A wafer slide in our mask aligner is moved 5 mm each way by a stainless M6 x 1 screw. The nut for it goes into the steel slide, and each machine has two such slides, so plan for 60 nuts a year.

The datum is the slide's face toward the knob. The seat there is a reamed 10 mm bore, 12 mm deep, and a 6.8 mm hole for the screw runs on behind it. An M3 set-screw hole crosses the seat 6.5 mm behind the face.

A spring always pulls the slide away from the knob with 12 to 22 N, so the screw pulls the nut toward the knob. If someone turns the 62 mm knob with 20 N at the rim when the slide is at its stop, the pull can reach about 1000 N. Users align to 1 µm with this screw, so the nut mustn't shift in its seat.

The screw pulls this nut out of its seat, so a collar alone wouldn't hold it. The body is turned 0.04 mm over the 10 mm bore and pressed in. A groove 3.2 mm wide, 6.5 mm from the collar, takes the tip of the M3 set screw as a second hold. It leaves 1.5 mm of wall over the thread.

The press fit squeezes the thread as well, by about 0.02 to 0.05 mm, and a standard M6 fit can have as little as 0.026 mm of play. With the thread left like that, the screw could bind. The thread is therefore finished in the slide: once the nut is pressed in and its set screw is tight, an M6 tap is run through it again. The 6.8 mm hole behind the seat gives the tap room.

The collar, 13 mm across and 2 mm thick, sets the depth and takes the push when the slide is driven the other way.

Tin bronze runs well on a stainless screw, where steel on stainless could gall. The thread goes through the whole 13.5 mm. At 1000 N its flanks see 1000 / (13.5 × π × 5.35 × 0.54) = 8 MPa, so wear stays low. A plain nut is enough, because the slide's spring already takes up the play.

The part in OpenSCAD (millimetres):

```openscad
// Feed nut.

$fn = 96;

PRESS = 0.04;
NUT_GROOVE_AT = 6.5;

start = -11.5;
top = 2;
body_r = (10 + PRESS) / 2;
head_r = 13 / 2;
bore_r = 6 / 2;  // M6 x 1 thread, tapped again once the nut is in the slide
low = 0.5;   // chamfer at the start
high = 0.3;  // chamfer at the head

groove_r = 4.5;
groove_width = 3.2;

// A half section of corners (r, z), turned about z.
rotate_extrude()
    difference() {
        polygon([
            [bore_r, start],
            [body_r - low, start],
            [body_r, start + low],
            [body_r, 0],
            [head_r, 0],
            [head_r, top - high],
            [head_r - high, top],
            [bore_r, top]
        ]);

        // for its set screw
        translate([groove_r, -NUT_GROOVE_AT - groove_width / 2])
            square([6 - groove_r, groove_width]);
    }
```
